- Outer wall of a glazed tower on a TV unit. It carries decks, shelves, a drawer slide and a door.
- Datum: inner face, rear edge, foot. Positions are forward / up.
- Four decks, 18 thick, span 12 to 270 forward, with undersides at 0, 165, 862 and 1,042. They run 5 past the inner face.
- A 6 mm back, 6 to 12 forward, runs 4.5 past it over the full 1,060 height and is fitted from behind.
- A front board meets it at 270 forward, from 875 up. Its 8 mm dowels enter 19, at 920 and 1,016 up, 9 outside the inner face.
- A door rail, 22 high, is glued to the front edge from 161 up, its top level with the second deck's.
- Shelf pins, 5 across: 41 and 233 forward, at 400 and 624 up, adjustable by 32.
- 3.5 mm screws for the slide: 41, 137 and 233 forward, 80 up. For the hinges: 233.5 forward, at 260, 292, 760 and 792 up.
- Loads: 200 N down; door 25 N.
- 300 a year.

Nearly everything in the tower takes its position from this wall, so all holes and housings in its inner face are routed in one set-up. It is MDF, 270 × 1,060 × 18.

The 18 thickness leaves 13 behind the 5 deep deck housings and 3.5 behind the 14.5 deep screw pilots, so nothing breaks through the visible outer face. The housings are 18.3 wide and run out through the front edge and into the rear rebate, so the cutter leaves no round corners at the deck's ends.

At the rear, a rebate 12 wide and 5 deep is open to the back. The panel can be laid in after the tower is closed and squares it.

Each shelf position has three rows of 5 mm holes, 32 apart and 9.5 deep. Pilots of 2.5 keep the screws from splitting the board. The front edge has two 8 mm dowel holes, 20 deep, with 5 of board on each side.

The part in OpenSCAD (millimetres):

```openscad
// Left outer side.

$fn = 96;

BOARD = 18;
PANEL = 6;
HOUSED = 5;  // a housing's depth
FIT = 0.3;  // and play
BACK_Y = -9;  // middle of the hutch's back panels
BACK_FACE = BACK_Y - PANEL / 2;
DOWEL_D = 8;
DOWEL_EDGE = 20;
PILOT = 2.5;
PILOT_DEEP = 14.5;
HUTCH_H = 1060;
TOWER_D = 270;
FRIEZE_H = 185;
FRIEZE_Z = HUTCH_H - FRIEZE_H;
DOOR_RAIL_Z = 161;
DOOR_RAIL_H = 22;
DECK_Z = [0, DOOR_RAIL_Z + DOOR_RAIL_H - BOARD, 862, HUTCH_H - BOARD];  // undersides
CAP_DOWELS = [45, 141];  // above the cap's lower edge
SHELF_Z = [400, 624];
// System 32 holes
PIN_D = 5;
PIN_DEEP = 9.5;
PIN_Y = [37 - TOWER_D, -41];
PIN_PITCH = 32;
DOOR_Z = 526;
DOOR_GAP = 3;
DOOR_Y = -TOWER_D - DOOR_GAP;
HINGE_Z = [-250, 250];  // from the door's middle
PLATE_BACK = 39.5;
PLATE_SCREWS = [-16, 16];
SLIDE_Z = 80;
SLIDE_HOLES = [37, 133, 229];
eps = 0.01;

// A blind hole in the inner face.
module face_hole(y, z, d, deep) {
    translate([-deep, y, z])
        rotate([0, 90, 0])
            cylinder(d = d, h = deep + eps);
}

// A blind hole in the front edge.
module edge_hole(x, z, d, deep) {
    translate([x, -TOWER_D - eps, z])
        rotate([-90, 0, 0])
            cylinder(d = d, h = deep + eps);
}

// The left wall of a tower, with its inner face on x = 0.
module tower_side() {
    difference() {
        translate([-BOARD, -TOWER_D, 0])
            cube([BOARD, TOWER_D, HUTCH_H]);

        for (z = DECK_Z)
            translate([-HOUSED, -TOWER_D - eps, z - FIT / 2])
                cube([HOUSED + eps, TOWER_D + 2 * eps, BOARD + FIT]);

        // open rebate: the back is laid in from behind
        translate([-HOUSED, BACK_FACE, -eps])
            cube([HOUSED + eps, -BACK_FACE + eps, HUTCH_H + 2 * eps]);

        for (y = PIN_Y, z = SHELF_Z, k = [-1, 0, 1])
            face_hole(y, z + k * PIN_PITCH, PIN_D, PIN_DEEP);

        for (y = SLIDE_HOLES)
            face_hole(y - TOWER_D, SLIDE_Z, PILOT, PILOT_DEEP);

        for (z = CAP_DOWELS)
            edge_hole(-BOARD / 2, FRIEZE_Z + z, DOWEL_D, DOWEL_EDGE);
    }
}

module side() {
    difference() {
        tower_side();

        for (z = HINGE_Z, dz = PLATE_SCREWS)
            face_hole(DOOR_Y + PLATE_BACK, DOOR_Z + z + dz, PILOT, PILOT_DEEP);
    }
}

side();
```
